- Closes the battery bay under the belly of a small indoor robot; opened only with a tool. 30,000 a year.
- Datum: centre of the bay, at the belly's lowest line, 8 mm above the floor.
- The belly has a rebate of 81 × 20.6 mm, corners 4 mm, 1.4 mm deep. In the middle of its right end, seen from the robot's front (+x in the program), a notch 6 mm wide reaches 0.7 mm further out, to clear the stub of the door's gate. The belly rises 1.5 mm toward the rebate's short ends and about 1.3 mm toward its rear edge.
- The bay's mouth is 57.5 × 17.5 mm.
- Two seats for 2 mm self-tapping screws lie 35 mm either side of the centre, 5.5 mm above the datum, at the end of pockets 7.6 mm across.
- The cell is 15.5 mm across and 54 long, along the door; its underside is drawn 2.35 mm above the datum. A foam pad over it, squeezed by 2 mm, presses it down, and only the door holds it up.
- Nothing may hang more than 2 mm below the belly, because the robot crosses sills.
- Load: the robot's 9 N, if it is dragged over an edge.

The door has to follow a curved belly, make room for the cell, hold it up and carry 9 N from below. I mould it in ABS as a skin 1.8 mm thick, cut from the belly's own curve. The rebate is only 1.4 mm deep, so the door stands 0.4 mm proud, well inside the 2 mm allowed. Inside, it leaves 0.8 mm under the cell as drawn in the middle and about 0.2 mm near the cell's ends. The foam closes the smaller gap, so the cell rests on the door near its ends, and can give way upward.

At 80.6 × 20.2 mm it has 0.2 mm of play all round and laps the bay's mouth by over 11 mm at the ends and about 1.4 mm along the sides, so an upward push goes into the belly.

Two columns, 7.1 mm across, reach up the pockets to the screw seats. Each is bored 4.6 mm wide from below, which sinks the screw head and leaves 1.4 mm of plastic under it.

The model, in FreeCAD:

```python
"""Battery door, as fitted. The origin is on the floor, 8 mm below the brief's datum and 8 mm in front of it; x runs along the door, y to the robot's rear, z up."""

import math
import FreeCAD as App
import Part
from FreeCAD import Vector

DRAFT = 0.6
TUB_ROWS = [(0, 0, 72, 8), (14, 12.5, 71.6, 8.1), (28, 25, 70.2, 8.6), (42, 37.5, 67.7, 9.3), (54, 49, 64.5, 10.2), (62, 57.5, 61.9, 11),
            (67, 63.8, 59.9, 12.3), (70.3, 68.2, 58, 15), (72.4, 71, 55.6, 19.6), (73.5, 72.4, 52, 27)]
TUB_TOP = 78
TUB_FULL = 2.35
BAY_Y = 8
DOOR_SIZE, DOOR_SEAT, DOOR_SUNK, DOOR_PROUD = (81, 20.6), 13.5, 1.4, 0.4
DOOR_SCREWS = [(-35, BAY_Y), (35, BAY_Y)]
SMALL_CLEAR = 2.3


def polar(r, degrees):
    return r * math.cos(math.radians(degrees)), r * math.sin(math.radians(degrees))


def tub_body():
    """The tub as one solid: a loft of U-shaped sections from side to side."""
    sections = []
    rows = [(-a, -b, half, keel) for a, b, half, keel in TUB_ROWS[:0:-1]] + TUB_ROWS
    for rim_x, keel_x, half, keel in rows:
        high = TUB_TOP - keel
        points = []
        for k in range(17):
            across, down = polar(1, 180 * k / 16)
            size = (abs(across) ** TUB_FULL + abs(down) ** TUB_FULL) ** (-1 / TUB_FULL)
            drop = high * down * size
            points.append(Vector(rim_x + (keel_x - rim_x) * drop / high, (half - 0.02 * drop) * across * size, TUB_TOP - drop))
        curve = Part.BSplineCurve()
        curve.interpolate(Points=points, Parameters=[float(k) for k in range(17)])
        sections.append(Part.Wire([curve.toShape(), Part.makeLine(points[-1], points[0])]))
    return Part.makeLoft(sections, True, False, False, 8)


def layer(body, prism, move):
    """The layer of a body's skin within a prism, as thick as the move."""
    return body.common(prism).cut(body.translated(move)).Solids[0]


def posts(spots, tip, root, d):
    """Round bosses, or their cores, of diameter d at the height tip and drafted toward the height root."""
    wide = d + 2 * (tip - root) * math.tan(math.radians(DRAFT))
    return [Part.makeCone(wide / 2, d / 2, tip - root, Vector(x, y, root)) for x, y in spots]


def pins(spots, z0, z1, d):
    return [Part.makeCylinder(d / 2, z1 - z0, Vector(x, y, z0)) for x, y in spots]


def door_prism(grow):
    length, width = DOOR_SIZE[0] + 2 * grow, DOOR_SIZE[1] + 2 * grow
    box = Part.makeBox(length, width, 45, Vector(-length / 2, BAY_Y - width / 2, 0))
    return box.makeFillet(4 + grow, [e for e in box.Edges if e.BoundBox.ZLength > 1])


outer = tub_body().translated(Vector(0, 0, -DOOR_PROUD))
bosses = [post.common(outer).Solids[0] for post in posts(DOOR_SCREWS, DOOR_SEAT, 5, 7.1)]
door = layer(outer, door_prism(-0.2), Vector(0, 0, DOOR_PROUD + DOOR_SUNK - 0.03))
for boss in bosses:
    door = door.fuse(boss)
for core in posts(DOOR_SCREWS, DOOR_SEAT - 1.4, 5, 4.6):
    door = door.cut(core)
for pin in pins(DOOR_SCREWS, DOOR_SEAT - 2, DOOR_SEAT + 1, SMALL_CLEAR):
    door = door.cut(pin)

result = door
Part.show(result)
```
